In a strap tensioner, a toothed wheel of 32 mm diameter drags the upper of two steel straps forward while this piece, directly beneath, keeps the lower one still. It stands in a foot 8 mm thick, with a ramp round it that rises to 10.8 mm above the sole; there is room for a round piece of up to 15 mm. Its top belongs 11.3 mm above the sole, 0.2 mm under the wheel, and must be adjustable in steps of less than 0.2 mm to take up the tolerances of the castings. A 1.2 mm wire lying across the sole in a slot 3.5 mm deep, its axis 1.5 mm up, keeps the setting. The wheel presses down with 7 kN in daily use and 20.7 kN if the strap breaks. We need 3,000 a year.

Height has to be set finely and then carry 20.7 kN, so I make the piece a screw, M14 x 1 and 10.8 mm high. Three slots across the underside give six positions a turn, or 0.17 mm a step. They are 3 mm wide and 2.4 mm deep, and serve both the screwdriver and the wire. The wire leaves about 7.5° of play either way, which is only 0.02 mm of height.

I count only the 4.5 mm of thread between the wire's slot and the foot's top. The plug's thread would strip at 12.9 mm diameter, where it fills about three quarters of that length, so the worst load gives 20,700 / (π x 12.9 x 4.5 x 0.75) = 151 MPa of mean shear.

The top is cut by 90° vee grooves in two directions, 1.6 mm apart and 0.75 mm deep. That leaves pyramids with 0.1 mm flats, which hold the strap both ways. The piece is turned and milled from 16MnCr5. The teeth are case hardened, and the thread stays soft so that it does not turn brittle.

The part in CadQuery (millimetres):

```python
"""Gripper plug. Pyramid teeth on top; slots below for a screwdriver and the lock wire.

z = 0 is the plug's underside, which stands PLUG_Z above the sole; SHAFT_Z is the height of the wheel's axis above the sole.
"""

import cadquery as cq

SHAFT_Z = 27.5
WHEEL_MODULE = 0.5
WHEEL_TEETH = 62
WHEEL_R, BITE_GAP = WHEEL_MODULE * (WHEEL_TEETH + 2) / 2, 0.2
PLUG_D = 14
PLUG_Z = 0.5
PLUG_CHAMFER = 0.8
PLUG_H = SHAFT_Z - WHEEL_R - BITE_GAP - PLUG_Z
PLUG_TOOTH, PLUG_GROOVE, PLUG_ROWS, PLUG_SLOTS, SLOT_W, SLOT_H = 1.6, 0.75, 8, 3, 3, 2.4
ROOT_R = 0.5

plug = cq.Workplane("XY").circle(PLUG_D / 2).extrude(PLUG_H).edges("%CIRCLE").chamfer(PLUG_CHAMFER)

for plane in ("XZ", "YZ"):
    grooves = (
        cq.Workplane(plane, origin=(0, 0, PLUG_H))
        .rarray(PLUG_TOOTH, 1, PLUG_ROWS, 1)
        .polygon(4, 2 * PLUG_GROOVE)
        .extrude(PLUG_D, both=True)
    )
    plug = plug.cut(grooves)

slot = cq.Workplane("XY").box(2 * PLUG_D, SLOT_W, 2 * SLOT_H).edges("|X").fillet(ROOT_R)
for k in range(PLUG_SLOTS):
    plug = plug.cut(slot.rotate((0, 0, 0), (0, 0, 1), 180 * k / PLUG_SLOTS))

result = plug
```
